Background: one pin of a pair of snips both carries a blade tail and gives the latch something to hook. Heights are from the upper face of the lower handle.

- The handle is 13.2 mm wide with 6 mm holes. Inside, a blade tail 5.8 mm thick lies against the lower cheek (1.6 mm), with a spacer above it.
- The tail must turn freely after tightening, whatever the usual scatter in the handle's width.
- The latch is a 1.2 mm plate with its underside at 2.5 mm. Its hook has a 5.5 mm wide seat, and must swing in and out freely but not lift off upward.
- Below the handle: a 0.8 mm washer and an M4 locknut, 5 mm high.
- Loads: up to 1,900 N sideways from the blade; about 23 N from the latch.
- Exposed to rain. 50,000 a year.

The latch runs 2.5 mm above the handle, so the pin needs a raised neck. A 6.6 mm collar, 1.6 mm high, stands on the handle. Above it a 5.3 mm neck, 2.7 mm long, takes the hook with at least 0.6 mm to spare above and below, and the 9 mm domed head keeps the latch from lifting off.

Below the collar the shoulder is 5.88 mm thick and 13.5 mm long. That is 0.3 mm more than the handle's width, so the nut clamps its washer on the shoulder and can't squeeze the cheeks on to the tail. The blade's load bends the shoulder to about 240 MPa.

Bolt steel 23MnB4 is cold headed, the neck and M4 thread are rolled, and the post is hardened to class 10.9 and nickel plated.

The model, in FreeCAD:

```python
"""Latch post. The origin is under the head, 4.3 mm above the lower handle's upper face; z points up."""

import FreeCAD as App
import Part
from FreeCAD import Vector

SHEET_T = 1.6
CHANNEL_W = 10
EAR_GAP = 0.1
HANDLE_W = CHANNEL_W + 2 * SHEET_T
STAGGER = (SHEET_T + EAR_GAP) / 2  # the upper handle's top face lies twice this above the lower handle's
LATCH_T = 1.2
WASHER_GAP = 0.8
HEAD_D, HEAD_RIM, HEAD_H = 9, 1, 3
CROSS_L, CROSS_W, CROSS_CORE, CROSS_DEPTH = 4.8, 1, 2.3, 2.2  # type H recess No. 2, with straight flanks
SHOULDER_D, THREAD_D, THREAD_L = 5.88, 4, 7  # M4
UNDERCUT_D, UNDERCUT_L = 3.1, 0.8
POST_D, POST_NECK, NECK_PLAY = 6.6, 5.3, 0.6  # the post's collar, and the neck that the latch hooks
POST_PLAY = 0.3  # the post's shoulder stands proud of the channel, so that its nut can't clamp the blade's tail
POST_SHOULDER_L = HANDLE_W + POST_PLAY
NECK_L = LATCH_T + 2 * NECK_PLAY + POST_PLAY
POST_L = 2 * STAGGER + WASHER_GAP + LATCH_T + NECK_PLAY


def cross_bar(length, width):
    """Centred bar of the recess, from its floor to clear above the head."""
    corner = Vector(-length / 2, -width / 2, HEAD_H - CROSS_DEPTH)
    return Part.makeBox(length, width, CROSS_DEPTH + 1, corner)


def cross():
    core = cross_bar(CROSS_CORE, CROSS_CORE).rotated(Vector(0, 0, 0), Vector(0, 0, 1), 45)
    return cross_bar(CROSS_L, CROSS_W).multiFuse([cross_bar(CROSS_W, CROSS_L), core]).removeSplitter()


def domed_head():
    rise = HEAD_H - HEAD_RIM
    radius = ((HEAD_D / 2) ** 2 + rise**2) / (2 * rise)
    ball = Part.makeSphere(radius, Vector(0, 0, HEAD_H - radius))
    return Part.makeCylinder(HEAD_D / 2, HEAD_H + 1).common(ball)


POST_STEPS = [(POST_NECK, NECK_L), (POST_D, POST_L - NECK_L), (SHOULDER_D, POST_SHOULDER_L)]

steps = []
z = 0
for d, length in [*POST_STEPS, (UNDERCUT_D, UNDERCUT_L), (THREAD_D, THREAD_L - UNDERCUT_L)]:
    z -= length
    steps.append(Part.makeCylinder(d / 2, length, Vector(0, 0, z)))
screw = domed_head().multiFuse(steps)
screw = screw.makeChamfer(0.5, [e for e in screw.Edges if e.BoundBox.ZMax < z + 0.01])

result = screw.cut(cross())
Part.show(result)
```
